Design the spray tip of a hand-pumped upholstery cleaner. It should lay a flat fan sideways, along the rows of a brush, at about 3.4 ml/s of water and 3 bar. If it clogs, the pump can reach 30 bar.

Measured back from the brush plate's face, on the nozzle's axis:
- The plate has an 11.4 mm round hole down to 3 mm.
- Behind it is a pocket 1.3 mm deep, 15.2 mm wide and 11.6 mm high between two flats.
- Ribs of the housing stand behind the pocket, from 4.55 mm on, to its left and right, with 9.6 mm between them.
- At 10 mm a polypropylene hose fitting enters from behind: plug 5.6 mm across and 5 mm long, with a band for ultrasonic welding and an 8.5 mm flange.

Liquid: filtered water with mild detergent. Yearly need: 50,000.

At 3 bar water leaves at about 24.5 m/s. With a flow coefficient of 0.7, 3.4 ml/s needs 0.2 mm². A V notch of 46° across the domed end of a 0.8 mm bore opens a slit of 0.8 by 0.33 mm, which is about that. The slit's long side lies sideways, and so does the fan.

The flange is 14 mm wide with flats 11.4 mm apart. In the pocket they keep the fan from turning, and the ribs behind keep the nozzle in.

Polypropylene welds to the fitting and is moulded with a fine core pin, whose slotted tip shuts on the notch's blade. So the slit needs no drilling. At 30 bar the wall round the plug, between radii of 2.8 and 4.3 mm, sees about 7 MPa.

CAD program (FreeCAD, mm):

```python
"""Nozzle."""

from math import cos, radians, sin, tan

import FreeCAD as App
import Part
from FreeCAD import Vector

NOZZLE_D, NOZZLE_SEAT, NOZZLE_BACK, NOZZLE_FLANGE_D, NOZZLE_FLANGE_T = 11, -3, -10, 14, 1.4
NOTCH_Z = -1.7
NOTCH_ANGLE = 46
TIP_BORE = 0.8
VALVE_D = 5.6
PLUG_L = 5
PLUG_TAPER = 0.05


def nozzle_flange():
    """Its two flats keep the fan along the rows of tufts."""
    bottom = NOZZLE_SEAT - NOZZLE_FLANGE_T
    width = NOZZLE_D + 0.4
    flats = Part.makeBox(2 * NOZZLE_FLANGE_D, width, NOZZLE_FLANGE_T,
                         Vector(-NOZZLE_FLANGE_D, -width / 2, bottom))
    return Part.makeCylinder(NOZZLE_FLANGE_D / 2, NOZZLE_FLANGE_T, Vector(0, 0, bottom)).common(flats)


def make_nozzle():
    """A flat-fan tip: a V notch cuts the bore's domed end open."""
    r = NOZZLE_D / 2
    points = [(0, -0.3), (1.5, -0.4), (2.9, -1.1), (3.1, -1.8), (3.9, -1.8), (4.1, -0.5), (r - 0.3, -0.5), (r, -0.8), (r, NOZZLE_SEAT),
              (4.4, NOZZLE_SEAT), (4.3, NOZZLE_BACK), (0, NOZZLE_BACK), (0, -0.3)]
    profile = Part.Face(Part.makePolygon([Vector(x, 0, z) for x, z in points]))
    body = profile.revolve(Vector(0, 0, 0), Vector(0, 0, 1), 360)
    return body.fuse(nozzle_flange()).cut(nozzle_notch()).cut(nozzle_bore()).removeSplitter()


def nozzle_notch():
    half = -NOTCH_Z * tan(radians(NOTCH_ANGLE / 2))
    points = [(0, NOTCH_Z), (half, 0), (-half, 0), (0, NOTCH_Z)]
    profile = Part.Face(Part.makePolygon([Vector(-3.5, y, z) for y, z in points]))
    return profile.extrude(Vector(7, 0, 0))


def nozzle_bore():
    r, seat, dome = TIP_BORE / 2, NOZZLE_BACK + PLUG_L + 0.3, NOTCH_Z + 0.02
    points = [
        (0, dome + r),
        (0, NOZZLE_BACK),
        (VALVE_D / 2, NOZZLE_BACK),
        (VALVE_D / 2 - PLUG_TAPER, seat),
        (1.2, seat),
        (1.1, -3),
        (r, -2.3),
        (r, dome),
    ]
    sides = Part.makePolygon([Vector(x, 0, z) for x, z in points])
    arc = Part.Arc(
        Vector(r, 0, dome),
        Vector(r * cos(radians(45)), 0, dome + r * sin(radians(45))),
        Vector(0, 0, dome + r),
    ).toShape()
    profile = Part.Face(Part.Wire(sides.Edges + [arc]))
    return profile.revolve(Vector(0, 0, 0), Vector(0, 0, 1), 360)


result = make_nozzle()
Part.show(result)
```
